The rear gearbox of a crawler needs its right housing, with the motor outside. Datum: output axis, y rearward, z up; x leftward from the housing's right face.

- Bearings, 8 mm outside, x 1 to 4, at (1.6, 17.9) and (-13.8, 22).
- Gear tips: output 27.5 mm, x 12.5 to 18; at (1.6, 17.9) 25.4, x 8 to 12; at (-13.8, 22) 27, x 4.5 to 7.5.
- Right face: axle tube, 15 mm spigot, M2.5 screws on radius 10.5 at 20, 140, 260°; motor at (-26.8, 11.9), 10 mm opening, M3 screws 16 apart along 128°; link tower, M2.5 at (-4.5, 29.5) and (5, 26).
- Cover: closes at x = 18.5, and at 8.5 over the motor's pinion.

Stay within 25 mm below the axis. Stall: 120 N on a bearing, 70 N on the tower. Grit, splashes. 150 yearly.

I mill this from 6061 billet, working from the open side, so that gear room, bearing seats, dowel holes and cover face are cut together. A casting would still need all of that machining.

The floor is 4 mm thick. It takes the 3 mm bearings in 8.02 mm seats, set in retaining compound, and gives the tube's and tower's M2.5 screws their thread.

The motor's screws must go in from inside. Round the motor the case is therefore a plate 8.5 mm thick, with 6.6 mm pockets, 4.5 deep, that sink the heads below the cover and leave the 4 mm floor under them.

Gear tips have 0.8 mm of room, and the walls outside it are about 1.7 to 2 mm. Four M2.5 screws and two dowels sit in small bosses on the outline. The lowest boss reaches 18.2 mm below the axis, inside the 25 allowed.

The model, in CadQuery:

```python
"""Rear case. The program's x is the brief's y (rearward), its y the brief's z (up), and its z the brief's x (leftward from the right face)."""

from math import acos, atan2, cos, degrees, dist, radians, sin
import cadquery as cq


def polar(centre, radius, angle):
    return (centre[0] + radius * cos(radians(angle)), centre[1] + radius * sin(radians(angle)))


EDGE = 0.3  # lead-in chamfer
CLEAR = {2: 2.2, 2.5: 2.7, 3: 3.2, 4: 4.2}
PITCH = {2: 0.4, 2.5: 0.45, 3: 0.5, 4: 0.7}
DOWEL_HOLE = 2.48
GLUE_GAP = 0.02
GEAR_BEARING = (3, 8, 3)
SPUR, INPUT_PINION = (0.5, 52, 0, 4.5, 7.5), (0.6, 12, 0.3, 7.5, 12.4)
COUNTER_WHEEL, COUNTER_PINION = (0.6, 41, -0.3, 8, 12), (0.8, 12, 0.3, 12, 18)
OUTPUT_GEAR = (0.8, 33, -0.3, 12.5, 18)
MOTOR_PINION_TEETH = 14  # gives 34.9 : 1
WALL, CASE_W = 4, 18.5


def tip_d(gear):
    return gear[0] * (gear[1] + 2 + 2 * gear[2])


def centres(a, b):
    return a[0] * (a[1] + b[1]) / 2


AXLE = (0, 0)
GEAR_ROOM = 0.8
GEAR_SEAT = (GEAR_BEARING[1] + GLUE_GAP, GEAR_BEARING[2], GEAR_BEARING[1] - 2)  # bore, depth, hole behind it
SPIGOT_D, FLANGE_PCR, FLANGE_SCREWS = 15, 10.5, (20, 140, 260)
CASE_THREAD_L = 7.5
DOWEL_DEPTH = 4
CASE_BOSS_R = 2.8
CASE_FILLET = 3.1


def gear_train(counter, input_, motor):
    """Centres of the countershaft, the input shaft and the motor, each at its angle from the one before."""
    a = polar(AXLE, centres(OUTPUT_GEAR, COUNTER_PINION), counter)
    b = polar(a, centres(COUNTER_WHEEL, INPUT_PINION), input_)
    return a, b, polar(b, SPUR[0] * (SPUR[1] + MOTOR_PINION_TEETH) / 2, motor)


REAR_FOLD = (85, 165, 218)
REAR_TRAIN = gear_train(*REAR_FOLD)
REAR_BEVEL = 1.5
REAR_CASE_R, REAR_MOTOR_R, MOTOR_PLATE_T = 16.3, 13, 8.5
REAR_MOTOR = (10, 16, 7)  # 28 mm outrunner face, by its closer pair of holes
MOTOR_HEAD_R = 3.3  # the heads of the motor's screws lie in pockets under the cover
HOOD_R = 8.6
BAY = (174, 180)
REAR_COVER_SCREWS = [polar(REAR_TRAIN[1], 17, 150), polar(REAR_TRAIN[1], 17, 62), (15.3, 8.2), polar(AXLE, 17, 245)]
REAR_DOWELS = [polar(AXLE, 16.8, 200), polar(AXLE, 16.8, -25)]
TOWER_SCREWS = [(-4.5, 29.5), (5, 26)]


def level(z):
    return cq.Workplane("XY", origin=(0, 0, z))


def lobed(plane, lobes, radius):
    """The outline round a ring of discs (centre, radius), counter-clockwise, with a fillet between each and the next."""
    way = lambda a, b: degrees(atan2(b[1] - a[1], b[0] - a[0]))
    fillets = []
    for (a, ra), (b, rb) in zip(lobes, lobes[1:] + lobes[:1]):
        lean = degrees(acos(((ra + radius) ** 2 + dist(a, b) ** 2 - (rb + radius) ** 2) / (2 * (ra + radius) * dist(a, b))))
        fillets.append(polar(a, ra + radius, way(a, b) - lean))
    first, first_r = lobes[0]
    outline = plane.moveTo(*polar(first, first_r, way(first, fillets[-1])))
    for k, (c, r) in enumerate(lobes):
        before, after, following = fillets[k - 1], fillets[k], lobes[(k + 1) % len(lobes)][0]
        start, sweep = way(c, before), (way(c, after) - way(c, before)) % 360
        outline = outline.threePointArc(polar(c, r, start + sweep / 2), polar(c, r, start + sweep))
        start, sweep = way(after, c), -((way(after, c) - way(after, following)) % 360)
        outline = outline.threePointArc(polar(after, radius, start + sweep / 2), polar(after, radius, start + sweep))
    return outline.close()


def bore(z, places, d, depth):
    """Plain holes, down from a level."""
    return level(z).pushPoints(places).circle(d / 2).extrude(-depth)


def seat(z, place, d, depth, way=-1):
    """A hole for a bearing or a spigot, with a lead-in; it runs down from z, or up with way=1."""
    r = d / 2
    return (
        cq.Workplane("XZ", origin=(*place, z))
        .polyline([(0, 0), (r + EDGE, 0), (r, way * EDGE), (r, way * depth), (0, way * depth)])
        .close()
        .revolve(360, (0, 0, 0), (0, 1, 0))
    )


def tap_drill_depth(d, depth):
    return depth + 2 * PITCH[d]


def rear_outline(plane, plate=False):
    """Round the gears and the pinion's hood, or round the gears and the motor's plate."""
    output, counter, spur = (AXLE, REAR_CASE_R), (REAR_TRAIN[0], REAR_CASE_R - 0.8), (REAR_TRAIN[1], REAR_CASE_R - 0.3)
    front, top, back, low, toe, heel = ((place, CASE_BOSS_R) for place in REAR_COVER_SCREWS + REAR_DOWELS)
    nose = [(REAR_TRAIN[2], REAR_MOTOR_R)] if plate else [spur, (REAR_TRAIN[2], HOOD_R), output]
    return lobed(plane, [output, heel, output, back, counter, top, spur, front, *nose, toe, output, low], CASE_FILLET)


flange_holes = [polar(AXLE, FLANGE_PCR, a) for a in FLANGE_SCREWS]
screws = [polar(REAR_TRAIN[2], REAR_MOTOR[1] / 2, REAR_FOLD[2] + turn) for turn in (90, -90)]

# Where the case's wall ends at the motor's plate, and the cover comes down to close it
reach = 3 * REAR_CASE_R
bay = (
    level(MOTOR_PLATE_T)
    .polyline([REAR_TRAIN[1], polar(REAR_TRAIN[1], reach, BAY[0]), polar(AXLE, reach, BAY[1]), AXLE])
    .close()
    .extrude(CASE_W - MOTOR_PLATE_T)
)

plate = rear_outline(level(0), plate=True).extrude(MOTOR_PLATE_T).edges("<Z").chamfer(REAR_BEVEL)
wall = rear_outline(level(MOTOR_PLATE_T)).extrude(CASE_W - MOTOR_PLATE_T).cut(bay)
case = plate.union(wall)

# Room for the gears and the motor's pinion
rooms = [(place, tip_d(gear) / 2 + GEAR_ROOM) for place, gear in zip((AXLE, *REAR_TRAIN[:2]), (OUTPUT_GEAR, COUNTER_WHEEL, SPUR))]
for place, radius in rooms + [(REAR_TRAIN[2], REAR_MOTOR[2])]:
    case = case.cut(level(WALL).center(*place).circle(radius).extrude(CASE_W - WALL))

case = case.cut(bore(MOTOR_PLATE_T, screws, 2 * MOTOR_HEAD_R, MOTOR_PLATE_T - WALL))
case = case.cut(seat(0, AXLE, SPIGOT_D, WALL, way=1))

# The gear shafts' bearing seats in the wall's inner face, each with a hole behind it
seat_d, seat_depth, relief = GEAR_SEAT
for place in REAR_TRAIN[:2]:
    case = case.cut(seat(WALL, place, seat_d, seat_depth)).cut(bore(WALL, [place], relief, WALL))

# Blind threads, with the tap drill running on below them
case = case.cut(bore(CASE_W, REAR_COVER_SCREWS, 2.5, CASE_THREAD_L))
case = case.cut(bore(CASE_W, REAR_COVER_SCREWS, 2.5 - PITCH[2.5], tap_drill_depth(2.5, CASE_THREAD_L)))

case = case.cut(bore(CASE_W, REAR_DOWELS, DOWEL_HOLE, DOWEL_DEPTH))
case = case.cut(bore(WALL, flange_holes + TOWER_SCREWS, 2.5, WALL))
case = case.cut(bore(WALL, [REAR_TRAIN[2]], REAR_MOTOR[0], WALL))
case = case.cut(bore(WALL, screws, CLEAR[3], WALL))

result = case
```
